This plate closes the chassis of an indoor robot and carries its leaning screen frame. Datum: midway between the drive wheels, y rearward; underside 196 above the floor.

- Posts and frame feet, M6: (±180, ±125), (±180, ±50). A push on the screen brings 49 N m.
- Damper anchors, M4: (±123, 51), (±123, 87).
- Deck, 4.2 screws from below: (±75, ±175); it brings a 100 N bag. It also stands on props 8 across, which need solid plate under them: (±150, 0), (±150, ±90), (±150, ±175), (0, −90), (0, 175), (±186, 175).
- Lidar-slot liners, 4.2 screws from above: (±170, −171), (±70, −198).
- Skirt (±120, −223), camera (±22, −196), edge sensors (±123, −186), (±108, −191): all M4.
- Connectors, M3: (±177, 77), (±177, 107).
- Boards hung below on M3 standoffs, which are pressed into 4.2 holes in this plate, 4.5 inside the boards' corners: 130 × 116 at (0, 122); 76 × 88 at (±42, 0); 128 × 64 at (0, −88).
- Rear covers, M4 from behind at y = 200, height 178: x ±100, ±166.

A hand must reach the fuse from behind. Yearly need: 2,000.

Most threads here are M4, so I take 4 mm S235, which gives them a full diameter of thread without nuts. The blank is laser-cut, 410 wide.

The rear covers need threads that face backward, 20 mm or so below the plate. Two flanges bent down at the rear provide them, with their outer faces at y = 200. Each is 96 wide, from x = 80 to 176. The 160 mm between them stays open for the hand that reaches the fuse.

Eight rounded windows lighten the plate and let air round the boards: four of 60 × 64, two of 90 × 44 and two of 50 × 56. They keep clear of the side strips, where posts and feet bring the frame's 49 N m. On the 250 mm between front and rear posts that is about 200 N up and down, shared by two sides.

Deck and liner screws pass through 4.8 mm holes. Holes are drilled and tapped in a jig after bending, and the plate is zinc-plated.

The part in FreeCAD (millimetres):

```python
"""Upper plate. Between its two rear flanges a hand reaches the fuse and the rear panel's plugs."""

import FreeCAD as App
import Part
from FreeCAD import Vector

FRONT_CUPS = [(x, -223) for x in (-120, 120)]
DECK_RIBS_X, DECK_RIBS_Y = (-150, -75, 0, 75, 150), (-175, -90, 0, 90, 175)
DECK_BOSSES = [(x, y) for x in DECK_RIBS_X[1::2] for y in DECK_RIBS_Y[::4]]
LINER_BOSSES = [(-170, -171), (-70, -198), (70, -198), (170, -171)]
PANEL_CUP_X = 100
PANEL_CUP_Z = 178
TAIL_SCREW_X = 166
UPPER_Z = 196
UPPER_T = 4
UPPER_REAR, FLANGE_X, HATCH_Y = 200, (80, 176), 186
POSTS = [(x, y) for x in (-180, 180) for y in (-125, 125)]
FOOT_BOLTS = [(x, y) for x in (-180, 180) for y in (-50, 50)]
PIVOT_Y = -56
ARM_X = (98, 148)
ARM_MID = sum(ARM_X) / 2
DAMPER_L = 125
DAMPER_Y = PIVOT_Y + DAMPER_L  # the damper's fixed eye, midway between its anchor's two screws
ANCHOR_BOLTS = [(ARM_MID, DAMPER_Y + y) for y in (-18, 18)]
BOARD_EDGE = 4.5
POWER_BOARD = (130, 116)
POWER_AT = (0, 122)
DRIVE_BOARD, DRIVE_AT = (76, 88), (42, 0)
CONTROL_BOARD, CONTROL_AT = (128, 64), (0, -88)
CAMERA_FEET = [(-22, -196), (22, -196)]
EDGE_AT = (110, -172)
EDGE_TOE = 18
EDGE_BOLTS = [(-8, -17), (8, -17)]
FOOT_CONNECTOR = (183, 92)
EAR_BOLTS = [(-6, -15), (-6, 15)]
CONNECTOR_BOLTS = [(FOOT_CONNECTOR[0] + x, FOOT_CONNECTOR[1] + y) for x, y in EAR_BOLTS]


def both(half):
    """An outline from its right half."""
    return half + [(-x, *rest) for x, *rest in reversed(half)]


def prism(points, way):
    """A closed path of (spot, radius of that corner), extruded along way."""
    spots = [spot for spot, _ in points]
    solid = Part.Face(Part.makePolygon(spots + spots[:1])).extrude(way)
    for spot, radius in points:
        if radius:
            middle = spot + way * 0.5
            solid = solid.makeFillet(radius, [e for e in solid.Edges if e.CenterOfMass.distanceToPoint(middle) < 1e-4])
    return solid


def window(at, length, width, radius):
    """A cutter for a round-cornered opening through the plate."""
    box = Part.makeBox(length, width, UPPER_T + 2, Vector(at[0] - length / 2, at[1] - width / 2, UPPER_Z - 1))
    return box.makeFillet(radius, [e for e in box.Edges if e.BoundBox.ZLength > 1])


def flange(start, end):
    """A rear flange, bent down from the plate, from start to end along x."""
    top, inner = UPPER_Z + UPPER_T, UPPER_REAR - UPPER_T
    profile = [(HATCH_Y - 2, UPPER_Z, 0), (inner, UPPER_Z, UPPER_T), (inner, PANEL_CUP_Z - 10, 0),
               (UPPER_REAR, PANEL_CUP_Z - 10, 0), (UPPER_REAR, top, 2 * UPPER_T), (HATCH_Y - 2, top, 0)]
    return prism([(Vector(start, y, z), radius) for y, z, radius in profile], Vector(end - start, 0, 0))


def corners(size, centre=(0, 0)):
    """The four screw holes of a board."""
    return [(centre[0] + a * (size[0] / 2 - BOARD_EDGE), centre[1] + b * (size[1] / 2 - BOARD_EDGE)) for a in (-1, 1) for b in (-1, 1)]


def either(spots):
    """Spots on the right, and their twins on the left."""
    return [(hand * x, *rest) for hand in (1, -1) for x, *rest in spots]


EDGE_PLACES = [App.Placement(Vector(hand * EDGE_AT[0], EDGE_AT[1], 0), App.Rotation(Vector(0, 0, 1), hand * EDGE_TOE)) for hand in (1, -1)]
PANEL_CUPS = [(x, PANEL_CUP_Z) for x in (-PANEL_CUP_X, PANEL_CUP_X)]
BOARD_POSTS = corners(POWER_BOARD, POWER_AT) + corners(CONTROL_BOARD, CONTROL_AT) + either(corners(DRIVE_BOARD, DRIVE_AT))
TAIL_SCREWS = either([(TAIL_SCREW_X, PANEL_CUP_Z)])
PLATE_EDGE = 205
EDGE_SCREWS = [tuple(place.multVec(Vector(*at, 0)))[:2] for place in EDGE_PLACES for at in EDGE_BOLTS]

near, far = FLANGE_X
outline = both([(135, -232, 10), (PLATE_EDGE, -175, 10), (PLATE_EDGE, 160, 10), (193, HATCH_Y, 6)])
plate = prism([(Vector(x, y, UPPER_Z), radius) for x, y, radius in outline], Vector(0, 0, UPPER_T))

# lighten it, and let the air round the boards
windows = [window(at, 60, 64, 12) for at in ((-110, -115), (110, -115), (-110, 130), (110, 130))]
windows += [window(at, 90, 44, 12) for at in (POWER_AT, (0, -150))]
windows += [window(at, 50, 56, 12) for at in either([DRIVE_AT])]
plate = plate.cut(windows)

plate = plate.fuse([flange(near, far), flange(-far, -near)]).removeSplitter()

holes = []
for d, spots in ((6.6, POSTS + FOOT_BOLTS), (4.8, DECK_BOSSES + LINER_BOSSES), (4.2, BOARD_POSTS),
                 (4, FRONT_CUPS + CAMERA_FEET + either(ANCHOR_BOLTS) + EDGE_SCREWS), (3, either(CONNECTOR_BOLTS))):
    holes += [Part.makeCylinder(d / 2, UPPER_T + 2, Vector(x, y, UPPER_Z - 1)) for x, y in spots]
for x, z in PANEL_CUPS + TAIL_SCREWS:
    holes.append(Part.makeCylinder(4 / 2, UPPER_T + 2, Vector(x, UPPER_REAR + 1, z), Vector(0, -1, 0)))
plate = plate.cut(holes)

result = plate
Part.show(result)
```
